- Job: carries one curl sensor, a potentiometer with a cord drum on its shaft, on the back of a knitted measuring glove. The shaft lies parallel to the cloth.
- Datum: shaft axis; lengths from the bushing's shoulder, plus toward the drum.
- Potentiometer: can 17 mm across, −8.6 to −2.8. A 1.2 mm plate closes each end, with a tongue 14.6 mm wide that reaches 12.5 mm from the axis toward the wrist. Three terminals are riveted to each tongue, 5 mm apart and 10.3 mm from the axis; the rear rivets' heads, 2.6 mm across, stand out to −10.1. Two ears, 4 wide and 0.6 thick, lie on the can above and below, −4.4 to −1.6.
- Drum: 33 mm across, ends at +16.1. It must not touch.
- The drum's top may stand 40 mm above the cloth at most.
- Loads: 20 N on the drum, along the shaft either way; the can must not turn.
- A worn potentiometer must come out again.
- Dry rooms, 10 to 35 °C. 80 a year.

The holder must grip a thin can firmly, yet let it go for renewal. I print it in PLA, standing on the socket's rear face, so that bore and ribs rise upright without support.

- **Seat:** the bore is 17.3 mm. Four crush ribs stand 0.04 mm inside the can's radius. A saddle carries the seat on past the ring to 8 mm length, and hot melt there locks the can; alcohol frees it.
- **Turning and push:** the rear plate's tongue lies in a notch 14.9 mm wide, whose floor also takes the push along the shaft.
- **Height:** the axis is 17.9 mm above the cloth. That leaves 1.0 mm of base under the drum with a 0.4 mm gap, and puts the drum's top at 34.4 mm.
- **Sole:** 34.2 × 24.5 mm flat between rounded ends, glued to the cloth. A 20 N pull at the axis tips it with 358 N mm, so the base runs on under the drum.

A 3.2 mm tie hole and a slit wire channel run along the shaft's direction.

The model, in CadQuery:

```python
"""Holder.

x runs along the shaft toward the drum, from 0 at the socket's rear face; +y is the wrist, z = 0 the cloth.
The brief's datum, the bushing's shoulder on the shaft's axis, lies at x = 14, y = 0, z = 17.9.
"""

import math
import cadquery as cq

LEAD_IN = 0.4
RUNNING_GAP = 0.4
CAN_D = 17
CAN_LENGTH = 5.8
PLATE_T, TONGUE_W, TONGUE_REACH = 1.2, 14.6, 12.5
BRACKET_T = 0.6
EAR_W = 4
EAR_LENGTH = 2.8
SHOULDER_T = 1
BRACKET_Z = -SHOULDER_T - BRACKET_T
FRONT_PLATE_Z = BRACKET_Z - PLATE_T
CAN_Z = FRONT_PLATE_Z - CAN_LENGTH
REAR_PLATE_Z = CAN_Z - PLATE_T
TERMINAL_PITCH = 5
RIVET_AT = 10.3
RIVET_HEAD = 2.6
COVER_D = 33
AXIS_HEIGHT, SHOULDER_X = 17.9, 14
SOCKET_D, SOCKET_LENGTH = 22.6, 8.2
SOCKET_PLAY, NOTCH_PLAY, NOTCH_LEAD_IN = 0.3, 0.3, 0.8
SADDLE_W, SADDLE_H, SADDLE_LENGTH = 12, 11.4, 12.2  # carries the can on to its front plate, so that its seat is 8 long
RIB_R, RIB_BITE, RIB_ANGLES = 0.6, 0.08, ((-24, 35), (145, 204))  # crush ribs on the saddle and in the ring, in degrees from the base
BASE_LENGTH, BASE_FRONT, BASE_REAR = 24.5, -17, 22
FRONT_H, FRONT_R, REAR_H, REAR_R = 5.8, 1.8, 8.4, 3
PEDESTAL_FRONT, PEDESTAL_H, PEDESTAL_BLEND = -9.5, 12, 3
TIE_EDGE, TIE_D = 3, 3.2  # from the front face and from the sole
TIE_AT = (BASE_FRONT + TIE_EDGE, TIE_EDGE)
CHANNEL_AT, CHANNEL_D, SLIT_W = (17.8, 4.4), 5, 1.6
SCALLOP_X, SCALLOP_R, SCALLOP_DEPTH = 6, 14, 0.8


def shaft_cylinder(radius, length):
    return cq.Workplane("YZ", origin=(0, 0, AXIS_HEIGHT)).circle(radius).extrude(length)


def shaft_cone(x, radius, end_radius, length):
    return cq.Solid.makeCone(radius, end_radius, length, cq.Vector(x, 0, AXIS_HEIGHT), cq.Vector(1, 0, 0))


def holder_body():
    bore = (CAN_D + SOCKET_PLAY) / 2  # its ribs grip the 17 mm can
    notch_x, slope_foot, channel_foot = SHOULDER_X + REAR_PLATE_Z, BASE_FRONT + FRONT_R, CHANNEL_AT[0] - 2
    notch, ear_x = (TONGUE_W + NOTCH_PLAY) / 2, SHOULDER_X + BRACKET_Z - EAR_LENGTH - RUNNING_GAP
    cheek = AXIS_HEIGHT - notch

    # base, cradled round the drum
    base = (
        cq.Workplane("YZ")
        .polyline([(BASE_FRONT, 0), (BASE_REAR, 0), (BASE_REAR, REAR_H), (0, REAR_H), (0, FRONT_H), (BASE_FRONT, FRONT_H)])
        .close()
        .extrude(BASE_LENGTH)
        .edges("|X and >Y").fillet(REAR_R)
        .edges("|X and <Y").fillet(FRONT_R)
        .cut(shaft_cylinder(COVER_D / 2 + RUNNING_GAP, BASE_LENGTH))
    )

    # socket on its pedestal
    socket = (
        cq.Workplane("YZ")
        .polyline([
            (slope_foot, 0), (channel_foot, 0), (channel_foot, REAR_H),
            (TONGUE_REACH, cheek), (0, cheek), (PEDESTAL_FRONT, PEDESTAL_H), (slope_foot, FRONT_H),
        ])
        .close()
        .extrude(SOCKET_LENGTH)
        .union(shaft_cylinder(SOCKET_D / 2, SOCKET_LENGTH))
        .edges(cq.selectors.NearestToPointSelector((SOCKET_LENGTH / 2, PEDESTAL_FRONT, PEDESTAL_H)))
        .fillet(PEDESTAL_BLEND)
        .cut(shaft_cylinder(bore, SOCKET_LENGTH))
    )
    holder = base.union(socket).cut(shaft_cone(SOCKET_LENGTH - LEAD_IN, bore, bore + LEAD_IN, LEAD_IN))

    # saddle under the can
    saddle = (
        cq.Workplane("YZ")
        .center(0, SADDLE_H / 2)
        .rect(SADDLE_W, SADDLE_H)
        .extrude(SADDLE_LENGTH)
        .cut(shaft_cylinder(bore, SADDLE_LENGTH))
    )
    holder = holder.union(saddle)

    # ribs, each with a ramp
    rib_at = (CAN_D - RIB_BITE) / 2 + RIB_R
    for angles, end in zip(RIB_ANGLES, (SADDLE_LENGTH, SOCKET_LENGTH)):
        straight = end - notch_x - 3 * LEAD_IN
        tip = straight + 2 * LEAD_IN
        rib = (
            cq.Workplane("XY")
            .polyline([(0, 0), (0, RIB_R), (straight, RIB_R), (tip, RIB_R / 2), (tip, 0)])
            .close()
            .revolve(360, (0, 0, 0), (1, 0, 0))
        )
        for angle in angles:
            a = math.radians(angle)
            holder = holder.union(rib.translate((notch_x, -rib_at * math.sin(a), AXIS_HEIGHT - rib_at * math.cos(a))))

    holder = holder.cut(shaft_cone(SADDLE_LENGTH - LEAD_IN, bore, bore + LEAD_IN, LEAD_IN))
    # the socket's rear mouth, eased steeply enough to rise from the printer's bed
    holder = holder.cut(shaft_cone(0, bore + LEAD_IN, bore, 2 * LEAD_IN))

    # groove for the bracket's ear
    groove = (
        cq.Workplane("YZ", origin=(ear_x, 0, AXIS_HEIGHT))
        .rect(EAR_W + RUNNING_GAP, CAN_D + 2 * (BRACKET_T + RUNNING_GAP))
        .extrude(SADDLE_LENGTH - ear_x)
    )

    # notch that stops and clocks the rear plate, with its lead-in
    mouth, top = SOCKET_LENGTH - NOTCH_LEAD_IN, AXIS_HEIGHT + notch
    plate_notch = (
        cq.Workplane("XZ", origin=(0, math.sqrt((CAN_D / 2) ** 2 - notch**2), 0))
        .polyline([
            (notch_x, cheek), (mouth, cheek), (SOCKET_LENGTH, cheek - NOTCH_LEAD_IN), (SADDLE_LENGTH, cheek - NOTCH_LEAD_IN),
            (SADDLE_LENGTH, top + NOTCH_LEAD_IN), (SOCKET_LENGTH, top + NOTCH_LEAD_IN), (mouth, top), (notch_x, top),
        ])
        .close()
        .extrude(-channel_foot)
    )

    # room for the terminals' rivets
    rivets = (
        cq.Workplane("YZ", origin=(notch_x, RIVET_AT + 0.5, AXIS_HEIGHT))
        .rect(4, 2 * TERMINAL_PITCH + RIVET_HEAD + 1)
        .extrude(-0.6)
    )

    scallop = (
        cq.Workplane("XY")
        .center(SCALLOP_X, BASE_REAR + SCALLOP_R - SCALLOP_DEPTH)
        .circle(SCALLOP_R)
        .extrude(REAR_H)
    )

    # slit wire channel
    channel = cq.Workplane("YZ").center(*CHANNEL_AT).circle(CHANNEL_D / 2).extrude(BASE_LENGTH)
    slit = (
        cq.Workplane("YZ")
        .center(CHANNEL_AT[0], CHANNEL_AT[1] + REAR_H / 2)
        .rect(SLIT_W, REAR_H)
        .extrude(BASE_LENGTH)
    )
    return holder.cut(groove).cut(plate_notch).cut(rivets).cut(scallop).cut(channel).cut(slit)


result = (
    holder_body()
    .faces("<X")
    .workplane(origin=(0, *TIE_AT))
    .cskHole(TIE_D, TIE_D + 2 * LEAD_IN, 90)
)
```
